- The anvil for sharp corners in a hand bender: flat bar is folded round its tip.
- Datum: the axis of its own upright pin, 14.6 mm across.
- A second 14.6 mm pin stands 53 mm to one side. Bar up to 6.35 mm thick passes between that pin and the tip.
- A fixed column, 22 mm across, stands 82 mm to the other side. The block leans on it so as not to turn.
- Vertical room is 51.5 mm. Bar is up to 50 mm wide.
- Folding 50 x 5 mm mild steel takes about 125 N m.
- It is lifted in and out by hand, and the tip rubs on bar scale.
- 3,000 a year.

The tip needs a hard, narrow edge and the rest needs little metal, which suits a lost-wax casting in 42CrMo4, hardened, with its 15 mm bore drilled.

The tip reaches 46 mm from the bore. With the tail on the column, it stands 8.4 mm from the other pin, enough for 6.35 mm bar. It is 3 mm thick with 1 mm corners, and solid for the last 8 mm or so. The tail reaches 81 mm, just past its contact with the column, and is solid there too.

Between these ends the block is a channel: an 8 mm back wall with 4 mm flanges. Its pockets open to one side, so the wax tool needs no loose pieces for them. A slot in the back wall saves more weight. The 44 mm height leaves part of a 50 mm bar unsupported.

The model, in CadQuery:

```python
"""Bend block. For sharp bends. About its bore: the flat back faces +y, the bending tip points to -x and the tail to +x."""

import math
import cadquery as cq

PIN_HOLE = 15
TOOL_H = 44
BLOCK_BACK, BLOCK_BOSS_R, BLOCK_TIP, BLOCK_TAIL, BLOCK_END = 16, 12, 46, 81, 3
BLOCK_WEB, BLOCK_FLANGE, BLOCK_HUB, BLOCK_FILLET = 8, 4, 11, 1
WINDOW_X, WINDOW_L, WINDOW_W = 40, 34, 20


def polar(r, angle):
    return r * math.cos(math.radians(angle)), r * math.sin(math.radians(angle))


def flank_angle(x):
    """The way that the bend block's flank faces, which runs from its boss to the end at x."""
    shoulder = BLOCK_BACK - BLOCK_END
    return math.degrees(math.atan2(shoulder, x) - math.copysign(math.acos(BLOCK_BOSS_R / math.hypot(x, shoulder)), x))


shoulder = BLOCK_BACK - BLOCK_END
block = (
    cq.Workplane("XY")
    .moveTo(-BLOCK_TIP, shoulder)
    .lineTo(*polar(BLOCK_BOSS_R, flank_angle(-BLOCK_TIP)))
    .threePointArc((0, -BLOCK_BOSS_R), polar(BLOCK_BOSS_R, flank_angle(BLOCK_TAIL)))
    .lineTo(BLOCK_TAIL, shoulder)
    .lineTo(BLOCK_TAIL, BLOCK_BACK)
    .lineTo(-BLOCK_TIP, BLOCK_BACK)
    .close()
    .extrude(TOOL_H)
    .edges("|Z")
    .filter(lambda e: e.Center().y > 0)
    .fillet(BLOCK_FILLET)
)

for x, length in ((-BLOCK_HUB - BLOCK_TIP / 2, BLOCK_TIP), (BLOCK_HUB + BLOCK_TAIL / 2, BLOCK_TAIL)):
    pocket = (
        cq.Workplane("XY")
        .box(length, 2 * BLOCK_BACK, TOOL_H - 2 * BLOCK_FLANGE)
        .edges()
        .fillet(BLOCK_FILLET)
        .translate((x, -BLOCK_WEB, TOOL_H / 2))
    )
    block = block.cut(pocket)

window = (
    cq.Workplane("XZ")
    .center(WINDOW_X, TOOL_H / 2)
    .slot2D(WINDOW_L, WINDOW_W)
    .extrude(-BLOCK_BACK)
)
block = block.cut(window)

result = block.faces(">Z").workplane(origin=(0, 0, 0)).hole(PIN_HOLE)
```
